The piston drives a robot's leg through a jump and is stopped hard at the end of the stroke.
- It runs in a ground aluminium barrel of 25 mm bore and must not touch it.
- Bought seal: double-acting lip seal, 25 × 19 × 2.5 mm. Bought guide: split PTFE ring, 25 × 22 × 4 mm.
- The rod is 10 mm, with a shoulder and an M8 × 1 stud 11 mm long, threaded except for 1.5 mm at the shoulder.
- Ahead of the piston a foam buffer, 23 mm outside and 13 mm inside, presses on its front face. The rear face meets a rubber bumper.
- Air at 8 bar pushes from behind. The buffer gives 1.8 kN, or 3 kN when a valve sticks; this force tries to pull the piston off the stud.
- Each millimetre of length adds one to the cylinder.
- Yearly need: eight.

Length is what costs here, so the two rings set it. Grooves of 2.8 and 4.2 mm with three lands of about 1.7 mm make 12 mm, which also holds the whole 11 mm stud.

The body is 24.6 mm across, 0.2 mm clear of the barrel all round, so only the seal and the guide ring touch it. The seal sits toward the rear, where the air pushes, and the guide ring toward the rod. The groove roots are the rings' own 19 and 22 mm.

An M8 × 1 thread runs right through, so the stud goes in with anaerobic thread sealant, which keeps air from leaking along it and the piston from working loose. About 9.5 mm of it engages; counting half the thread's cylinder, 3,000 / (0.5 × π × 8 × 9.5) = 25 MPa, which is light for 6061-T6. Two 2.5 mm holes in the rear face take a pin spanner for tightening against the rod's shoulder. Turning, grooving and tapping in one chucking keeps the thread true to the grooves.

The model, in build123d:

```python
"""Cylinder piston."""

from collections import namedtuple
from build123d import *

BORE_D = 25
PISTON_L = 12
PISTON_LAND_D = 24.6
LIP_SEAL_AT = 3.1
LIP_SEAL_BORE = 19
LIP_GROOVE_W = 2.8
GUIDE_RING_AT = 8.2
GUIDE_RING_BORE = 22
GUIDE_GROOVE_W = 4.2
SPANNER_HOLE_D, SPANNER_HOLE_R, SPANNER_HOLE_DEEP = 2.5, 6.5, 4  # for a pin spanner
ROD_STUD_D = 8
Bore = namedtuple("Bore", "at along d depth kind blind pitch", defaults=("clear", False, None))
COARSE = {3: 0.5, 4: 0.7, 5: 0.8, 6: 1, 8: 1.25}
DRILL_POINT = 0.3  # of the diameter, at 118 degrees
Z = Vector(0, 0, 1)
UP = (Align.CENTER, Align.CENTER, Align.MIN)
BOTH = (1, -1)


def pitch_of(hole):
    return hole.pitch or COARSE[hole.d]


def tap_drill(hole):
    return round((hole.d - pitch_of(hole)) * 20) / 20


def drilled_depth(hole):
    return hole.depth + 3 * pitch_of(hole) * hole.blind if hole.kind == "tap" else hole.depth


def drill(holes):
    """Cuts the holes from the part that is being built."""
    for hole in holes:
        with Locations(Plane(hole.at, z_dir=hole.along)):
            Cylinder(hole.d / 2, hole.depth, align=UP, mode=Mode.SUBTRACT)
            if hole.blind and hole.kind != "flat":
                d = tap_drill(hole) if hole.kind == "tap" else hole.d
                Cylinder(d / 2, drilled_depth(hole), align=UP, mode=Mode.SUBTRACT)
                with Locations((0, 0, drilled_depth(hole))):
                    Cone(d / 2, 0, DRILL_POINT * d, align=UP, mode=Mode.SUBTRACT)


def section(*points):
    """Half the section of a turned piece, from (diameter, z) pairs."""
    with BuildSketch(Plane.XZ) as sketch:
        Polygon(*[(d / 2, z) for d, z in points], align=None)
    return sketch.sketch


def sleeve(outside, inside, start, end, lead_out=0.0, lead_in=0.0):
    """Half the section of a ring or pin, with lead-in chamfers on its outer and its inner edges."""
    outer = [(outside - 2 * lead_out, start), (outside, start + lead_out), (outside, end - lead_out), (outside - 2 * lead_out, end)]
    inner = [(inside + 2 * lead_in, end), (inside, end - lead_in), (inside, start + lead_in), (inside + 2 * lead_in, start)]
    return section(*dict.fromkeys(outer + inner))


def groove(outside, root, middle, width):
    return sleeve(outside + 1, root, middle - width / 2, middle + width / 2)


SPANNER_HOLES = [Bore((side * SPANNER_HOLE_R, 0, 0), Z, SPANNER_HOLE_D, SPANNER_HOLE_DEEP, "clear", True) for side in BOTH]
PISTON_THREAD = Bore((0, 0, PISTON_L), -Z, ROD_STUD_D, PISTON_L, "tap", False, 1)
PISTON_GROOVES = [(LIP_SEAL_BORE, LIP_SEAL_AT, LIP_GROOVE_W), (GUIDE_RING_BORE, GUIDE_RING_AT, GUIDE_GROOVE_W)]

with BuildPart() as piston:
    revolve(sleeve(PISTON_LAND_D, 0, 0, PISTON_L, 0.5), Axis.Z)
    for root, middle, width in PISTON_GROOVES:
        revolve(groove(BORE_D, root, middle, width), Axis.Z, mode=Mode.SUBTRACT)
    drill([PISTON_THREAD, *SPANNER_HOLES])

result = piston.part
```
